- Holds a packed net, 130 g and about 0.6 litre, in front of a drone's launcher until it is fired.
- Datum: the launcher's axis; distances ahead of its muzzle's shoulder, x sideways, z up.
- Behind: a block 40 square ends 15 ahead, with a spigot 8 across and 2 long on the axis.
- Four tubes, 14 across, leave that block at (±17,±17) and end near 93 ahead, at (±52,33) and (±60,-81). The shell lies between them.
- Each tube throws a weight, whose cord runs from the muzzle into the net. The net's tether, 1.5 thick, leaves at the bottom.
- A thin flat lid closes the front, 93 ahead, and is knocked off by the shot.
- Room: a radar in its mount, 71 to one side of the axis.
- Rain, rough handling. 200 a year.

The net must slide out forwards without catching, so the shell is a funnel that widens from the block to the mouth. That shape also releases from a mould in one straight pull. ASA takes weather and knocks, and a thin wall keeps the head light at the aircraft's nose. It is 2 mm measured across the axis, which leaves 1.55 mm through the steepest face, over the lower tubes.

Its section follows the tubes: re-entrant corners let all four lie against the outside, and the net fills what is left between them. At the mouth it is 124 mm wide and 144 high before the lip, which stays clear of the radar.

An 8.2 mm hole in the back centres the shell on the spigot, and its flat rear face is glued to the block. A lip, 1 mm proud and 6 long, stiffens the mouth and widens the lid's seat. It stops short of the tubes.

The mouth has four notches, 4 mm wide and 2 deep, for the weights' cords, and one 4 mm deep at the bottom for the tether. All are open to the front, so nothing snags and the tool needs no slides.

The part in CadQuery (millimetres):

```python
"""Large head shell. Origin on the launcher's axis at its muzzle's shoulder, z up; y runs aft, so distances ahead are negative. The net lies in it; the tether and the four weights' cords leave by notches."""

import math
import cadquery as cq

Y = cq.Vector(0, 1, 0)
Z = cq.Vector(0, 0, 1)
SIDES = (1, -1)
HEAD_FLARE = -15
HEAD_FRONT = -93
HEAD_WALL = 2
HEAD_PILOT_D = 8
HEAD_LIP = (1, 6)
LID_LOBES = {"small": [(36, 36, 7.5), (36, -36, 7.5)], "large": [(52, 33, 8), (60, -81, 9.5)]}  # over the barrels: x, z, radius
SHELLS = {  # right half at the neck and at the mouth; the barrels lie in the notches
    "small": ([(3, 21), (9.5, 20), (9.5, 9.5), (21, 9.5), (21, -9.5), (9.5, -9.5), (9.5, -20), (3, -21)],
              [(15, 50.5), (28.5, 45), (28.5, 28.5), (39.5, 28.5), (39.5, -28.5), (28.5, -28.5), (28.5, -45), (15, -50.5)]),
    "large": ([(3, 21), (9, 20), (9, 9.5), (21, 9.5), (22, -7.5), (8, -7.5), (18, -87), (8, -92)],
              [(24, 47.5), (44, 41), (44, 25.5), (55.5, 25.5), (62, -71.5), (51, -71.5), (51, -88.5), (28, -96.5)])}
BARREL_D = 14
TETHER_NOTCH = 4
CORD_GAP = 2


def both_sides(half):
    """A whole outline from its right half."""
    return [*half, *[(-x, *rest) for x, *rest in reversed(half)]]


def inset(points, by):
    """The outline with every edge moved inward."""
    flat = [cq.Vector(p[0], p[1], 0) for p in points]
    hand = math.copysign(1, sum(a.cross(b).z for a, b in zip(flat, flat[1:] + flat[:1])))
    moved = []
    for k, p in enumerate(flat):
        m, n = (Z.cross(way.normalized()) * hand for way in (p - flat[k - 1], flat[(k + 1) % len(flat)] - p))
        q = p + (m + n) * (by / (1 + m.dot(n)))
        moved.append((q.x, q.y, *points[k][2:]))
    return moved


def rounded_wire(points, y):
    """A closed wire at y through points (x, z, corner radius)."""
    corners = [cq.Vector(p[0], p[1], 0) for p in points]
    ends = []
    for k, (p, (_, _, r)) in enumerate(zip(corners, points)):
        a, b = (corners[k - 1] - p).normalized(), (corners[(k + 1) % len(corners)] - p).normalized()
        half = math.acos(max(-1, min(1, a.dot(b)))) / 2
        ends.append((p + a * (r / math.tan(half)), p + (a + b).normalized() * (r / math.sin(half) - r), p + b * (r / math.tan(half))))
    wire = cq.Workplane("XZ", origin=(0, y, 0)).moveTo(ends[-1][2].x, ends[-1][2].y)
    for start, middle, end in ends:
        wire = wire.lineTo(start.x, start.y).threePointArc((middle.x, middle.y), (end.x, end.y))
    return wire.close().val()


def muzzles(size):
    """Muzzles of the four barrels that throw the net's weights: right upper and lower, then left."""
    return [(s * x, HEAD_FRONT, z) for s in SIDES for x, z, _ in LID_LOBES[size]]


def shell_form(size, wall):
    neck, mouth = SHELLS[size]
    share = wall / (HEAD_FLARE - HEAD_FRONT)
    rear = [(a + (c - a) * share, b + (d - b) * share) for (a, b), (c, d) in zip(neck, mouth)]
    radii = [3 + wall if k in (2, 5) else 3.5 - wall for k in range(len(neck))]
    wires = []
    for line, y in ((rear, HEAD_FLARE - wall), (mouth, HEAD_FRONT)):
        points = inset(both_sides([(*p, r) for p, r in zip(line, radii)]), wall)
        wires.append(rounded_wire(points[::-1], y))
    return cq.Workplane(obj=cq.Solid.makeLoft(wires, True))


def shell_outside(size):
    """With the lip round its mouth, which stops short of the barrels."""
    proud, width = HEAD_LIP[0], HEAD_LIP[1]
    front = cq.Workplane("XZ", origin=(0, HEAD_FRONT + width, 0)).rect(400, 400).extrude(width + 10)
    lip = shell_form(size, -proud).intersect(front)
    for muzzle in muzzles(size):
        lip = lip.cut(cq.Workplane(obj=cq.Solid.makeCone(BARREL_D + 1, BARREL_D + 5, width, cq.Vector(*muzzle), Y)))
    return lip.union(shell_form(size, 0))


size = "large"

foot, half = SHELLS[size][1][-1][1] - 2 * HEAD_LIP[0], TETHER_NOTCH / 2
shell = shell_outside(size).cut(shell_form(size, HEAD_WALL))
shell = shell.cut(cq.Workplane("XZ", origin=(0, HEAD_FLARE, 0)).circle((HEAD_PILOT_D + 0.2) / 2).extrude(HEAD_WALL))
tether = both_sides([(half + 0.3, HEAD_FRONT), (half, HEAD_FRONT + TETHER_NOTCH)])
shell = shell.cut(cq.Workplane("XY", origin=(0, 0, foot)).polyline(tether).close().extrude(10))
for x, _, z in muzzles(size):
    notch = [(HEAD_FRONT, z - half - 0.3), (HEAD_FRONT + CORD_GAP, z - half), (HEAD_FRONT + CORD_GAP, z + half), (HEAD_FRONT, z + half + 0.3)]
    shell = shell.cut(cq.Workplane("YZ", origin=(x, 0, 0)).polyline(notch).close().extrude(-math.copysign(BARREL_D, x)))

result = shell
```
